This hollow shaft stands still while a plasma nozzle's rotor turns round it at 2,778 rpm. It also leads air, at up to 3 bar, and the electrode's high voltage, 10 kV to strike, to the front; ceramic tube and rear plug insulate the conductor from the shaft. Distances run backward from the front bearing's front face.

- Bearings 25 × 37 × 7: from 0 and 43 mm. A wave washer 1.1 mm high preloads the rear one from behind. The rotor's sleeve already holds both bearings when the shaft enters from behind; the seal and the rotor's nose follow from the front.
- PTFE seal lip for 25 mm: at −9 mm, running dry.
- Ceramic tube inside: 19.9 mm, sealed at its rear end, 72.4 mm back, by an O-ring 16 × 2 squeezed to 1.6 mm. An M24 × 1 sleeve at the front retains it.
- Clamping block: 54 to 74 mm, channel 30 mm wide, jaws 26 mm apart.
- Air fitting: G1/8 from above at 81.5 mm, seat 13 mm above the axis.
- Rear plug: 15.9 mm, flange at 102 mm, two M3 screws 23 mm apart.

The rotor weighs 1.3 kg, centred 26 mm ahead of the datum, and sees 19.8 m/s². A toothed belt, 1 mm behind the datum, drives it with 9 N. 300 a year.

Since the shaft stands still, air can enter through a plain fitting, without a rotary joint. Its bore is 20 mm for the ceramic tube and narrows to 16 mm behind it, which forms the seal's seat.

The seal rubs at π × 0.025 × 46.3 = 3.6 m/s without oil. I turn the shaft from stainless 420, which can be hardened, and harden that track by induction. Track and journal are ground in one holding.

The shaft enters the bearings from behind, so the track is only 24.9 mm and the thread 24 mm. The 24.99 mm journal lets the rear bearing slide as the rotor warms. A circlip groove holds the front one against the air's push of at most 0.3 × 491 = 147 N.

Behind the journal the shaft grows to 30 mm. The rotor's 26 N, 77 mm ahead of that step, gives 26 × 77 / 903 mm³ = 2.2 MPa. The belt's two runs, taken together at twice their 9 N of drive, pull 50 mm ahead of the step and add 18 × 50 / 903 = 1.0 MPa, so 3.2 MPa in all. Two flats stop it turning; the upper runs on to seat the air fitting.

CAD program (build123d, mm):

```python
"""Fixed shaft. The rotor turns on it. It is hollow and carries air and high voltage, so neither needs a rotary joint.

z = 0 is the shaft's front end, z runs backward and y up; the front bearing's front face is at z = 30.
The constants that end in _Z count from a plane 10 mm ahead of that face.
"""

from build123d import *

UP = (0, 0, 1)
DOWN = (0, 0, -1)
BACK = (0, 1, 0)
STANDING = (Align.CENTER, Align.CENTER, Align.MIN)
PITCH = {3: 0.5, 4: 0.7, 5: 0.8, 6: 1.0, 10: 1.5}
POINT = 0.3  # the height of a drill's point, as a part of its diameter
G8 = (9.73, 0.907)
EDGE = 0.3
SLIP = 0.04
BEARING, FRONT_BEARING_Z = (25, 37, 7), 10  # two 6805, in one sleeve and on one journal
CIRCLIP_GROOVE = (23.9, 1.3)
ROTOR_SEAL = (25, 40, 7)  # DIN 3760 sizes: shaft h11, seat H8
SLEEVE_END_Z = 60
SHAFT_Z, SHAFT_END_Z, SHAFT_D, SHAFT_FLATS, SHAFT_THREAD, SHAFT_STUB = -20, 112, 30, 26, (24, 1), 13
WAVE_H = 1.1
BLOCK_Z = 64
BLOCK_T = 20
AIR_PORT_Z = 91.5
AIR_BORE = 16
CERAMIC_ROOM = 20
CERAMIC_SEAT_Z = 84
PLUG_SCREW_R = 11.5
PLUG_SCREW_TAP = 7.5


def at(point, way=UP):
    """A place whose z axis points along way."""
    return Location(Plane(point, z_dir=way))


def bolt_circle(radius, count, first=0):
    return [Vector(radius, 0).rotate(Axis.Z, first + 360 * k / count) for k in range(count)]


def outline(points, plane=Plane.XY):
    with BuildSketch(plane) as sketch:
        with BuildLine():
            Polyline(*points, close=True)
        make_face()
    return sketch.sketch


def half_section(*points):
    """The half section of a turned piece, from (diameter, z) corners."""
    return outline([(d / 2, z) for d, z in points], Plane.XZ)


def chamfered(side, points):
    ends = [(points[0][0] - side, points[0][1]), *points, (points[-1][0] - side, points[-1][1])]
    profile = []
    for before, (d, z, *size), after in zip(ends, points, ends[2:]):
        legs = [Vector((other[0] - d) / 2, other[1] - z).normalized() * size[0] for other in (before, after)] if size else [Vector()]
        profile += [(d + 2 * leg.X, z + leg.Y) for leg in legs]
    return profile


def turned(*points):
    """An outer profile from (diameter, z) corners with z rising; a third number chamfers that corner."""
    return chamfered(1, points)


def bored(*points):
    """The same for a bore."""
    return chamfered(-1, points)


def wall_section(outside, inside):
    return half_section(*outside, *inside[::-1])


def groove(d, root, start, end):
    """The corners of a groove in the diameter d."""
    return [(d, start), (root, start), (root, end), (d, end)]


def drill(points, way, d, depth):
    """Flat-bottomed or through holes from the points, along way."""
    with Locations(*[at(p, way) for p in points]):
        Cylinder(d / 2, depth, align=STANDING, mode=Mode.SUBTRACT)


def blind_hole(points, way, d, depth):
    """Holes that end in the drill's point."""
    with BuildPart() as hole:
        revolve(half_section((0, 0), (d, 0), (d, depth), (0, depth + POINT * d)), Axis.Z)
    with Locations(*[at(p, way) for p in points]):
        add(hole.part, mode=Mode.SUBTRACT)


def tap(points, way, d, depth):
    """Blind tapped holes: the thread, and three pitches of core hole under it."""
    blind_hole(points, way, d - PITCH[d], depth + 3 * PITCH[d])
    drill(points, way, d, depth)


def mill_flats(across, start, end, turn=0, count=2):
    """Flats on a turned piece."""
    with Locations((0, 0, start)):
        with PolarLocations(across / 2, count, start_angle=turn):
            Box(across / 2, across, end - start, align=(Align.MIN, Align.CENTER, Align.MIN), mode=Mode.SUBTRACT)


SHAFT_BEARING, SHAFT_SHOULDER, SHAFT_SEAT, SHAFT_PORT, SHAFT_BLOCK, SHAFT_L = (z - SHAFT_Z for z in (FRONT_BEARING_Z, SLEEVE_END_Z + WAVE_H, CERAMIC_SEAT_Z, AIR_PORT_Z, BLOCK_Z, SHAFT_END_Z))
JOURNAL_D, STEM_D = BEARING[0] - 0.01, ROTOR_SEAL[0] - 0.1  # the journal is g6: the rear bearing slides on it as the rotor warms
SHAFT_RELIEF = (22.5, SHAFT_STUB - 3, SHAFT_STUB)
SEAL_TRACK = (SHAFT_STUB + 2, SHAFT_BEARING - 5)  # hardened and ground
SHAFT_GROOVE = (CIRCLIP_GROOVE[0], SHAFT_BEARING - CIRCLIP_GROOVE[1], SHAFT_BEARING)
SHAFT_CLAMP = (SHAFT_FLATS, SHAFT_BLOCK - 0.05, SHAFT_BLOCK + BLOCK_T + 0.05)
SHAFT_PORT_FLAT = (*SHAFT_CLAMP[:2], SHAFT_L + 1)  # the upper flat runs out aft, as the air fitting's seat
SHAFT_OUTSIDE = turned((SHAFT_THREAD[0], 0, 0.7), *groove(SHAFT_THREAD[0], *SHAFT_RELIEF), *[(STEM_D, z) for z in SEAL_TRACK], (JOURNAL_D, SEAL_TRACK[1] + 0.5), *groove(JOURNAL_D, *SHAFT_GROOVE),
                       (JOURNAL_D, SHAFT_SHOULDER), (SHAFT_D - SLIP, SHAFT_SHOULDER, EDGE), (SHAFT_D - SLIP, SHAFT_L, 0.5))
SHAFT_INSIDE = bored((CERAMIC_ROOM, 0, EDGE), (CERAMIC_ROOM, SHAFT_SEAT), (AIR_BORE, SHAFT_SEAT), (AIR_BORE, SHAFT_L - 1.5), (AIR_BORE + 1, SHAFT_L))
PLUG_SCREWS = bolt_circle(PLUG_SCREW_R, 2)
SHAFT_END_TAPS = [([p + (0, 0, SHAFT_L) for p in PLUG_SCREWS], DOWN, 3, PLUG_SCREW_TAP)]

with BuildPart() as shaft:
    revolve(wall_section(SHAFT_OUTSIDE, SHAFT_INSIDE), Axis.Z)
    mill_flats(*SHAFT_CLAMP, turn=-90, count=1)
    mill_flats(*SHAFT_PORT_FLAT, turn=90, count=1)
    drill([(0, 0, SHAFT_PORT)], BACK, G8[0], SHAFT_D)  # G1/8 air port
    tap(*SHAFT_END_TAPS[0])

result = shaft.part
```
